A small robot rolls on two hoops. Each hoop is one straight carbon rod, sprung round until its ends meet. This part joins the ends and keeps the hoop round.

- Rod: 2.2 mm diameter, centre line at 159 mm radius, ends butted at the middle of the joint.
- The sprung rod puts a lasting bending moment of 1 N m through the joint.
- The hoop rolls on its outer side: the joint may stand at most 1.5 mm proud of the rod.
- A seat for a cross-rod, made to suit this part, is glued round its middle.
- Both rod ends are pushed in by hand with epoxy on them.
- Outdoor use, dry.
- Ten a year.

The joint has to be as strong as the bent rod but hardly thicker. A tube of 4 mm outside and 2.4 mm inside has a section modulus of 5.5 mm³, so 1 N m gives about 180 MPa. That rules out nylon, which bears about a quarter of it, and suits hard-drawn 304 stainless.

This is stock tube with a 0.8 mm wall, rolled to the hoop's 159 mm radius so that the rod keeps its curve inside. The bore leaves 0.2 mm on the diameter for glue, and the outside stands 0.9 mm proud of the rod.

It covers 12° of the hoop, 33 mm, which gives each rod end over 16 mm of grip, or seven diameters. Both mouths are countersunk by 0.3 mm, so that the rod finds its way in and no sharp edge bears on the carbon where it leaves.

The model, in build123d:

```python
"""Ring splice."""

from build123d import *

GLUE = 0.2  # the tube's bore is this much wider than the rod
LEAD_IN = 0.3
RING_R = 159
RING_ROD = 2.2
SPLICE_D, SPLICE_BORE, SPLICE_ARC = 4, RING_ROD + GLUE, 12  # a stock tube of 4 x 0.8; its length in degrees of the ring
UNDER = (Align.CENTER, Align.CENTER, Align.MAX)


def round_ring(angle, radius):
    """A place on the splice, by its angle and radius about the hoop's axis."""
    return Pos(0, 0, -RING_R) * Rot(0, angle, 0) * Pos(0, 0, radius)


SPLICE_MOUTHS = [round_ring(way * SPLICE_ARC / 2, RING_R) * Rot(0, way * 90, 0) for way in (-1, 1)]
CAGE_AXIS = Axis((0, 0, -RING_R), (0, 1, 0))  # the hoop's axis; the program's origin lies on the rod's centre line, at the middle of the joint, and +y points toward the other hoop


def ring_section(angle):
    """The plane across the ring's rod, this many degrees along it: x points toward the other hoop, y away from the hoop's axis."""
    return Plane(round_ring(angle, RING_R) * Plane.YZ.location)


with BuildPart() as splice:
    with BuildSketch(ring_section(-SPLICE_ARC / 2)):
        Circle(SPLICE_D / 2)
        Circle(SPLICE_BORE / 2, mode=Mode.SUBTRACT)
    revolve(axis=CAGE_AXIS, revolution_arc=SPLICE_ARC)
    with Locations(*SPLICE_MOUTHS):
        Cone(SPLICE_BORE / 2 - LEAD_IN, SPLICE_BORE / 2 + LEAD_IN, 2 * LEAD_IN, align=UNDER, mode=Mode.SUBTRACT)

result = splice.part
```
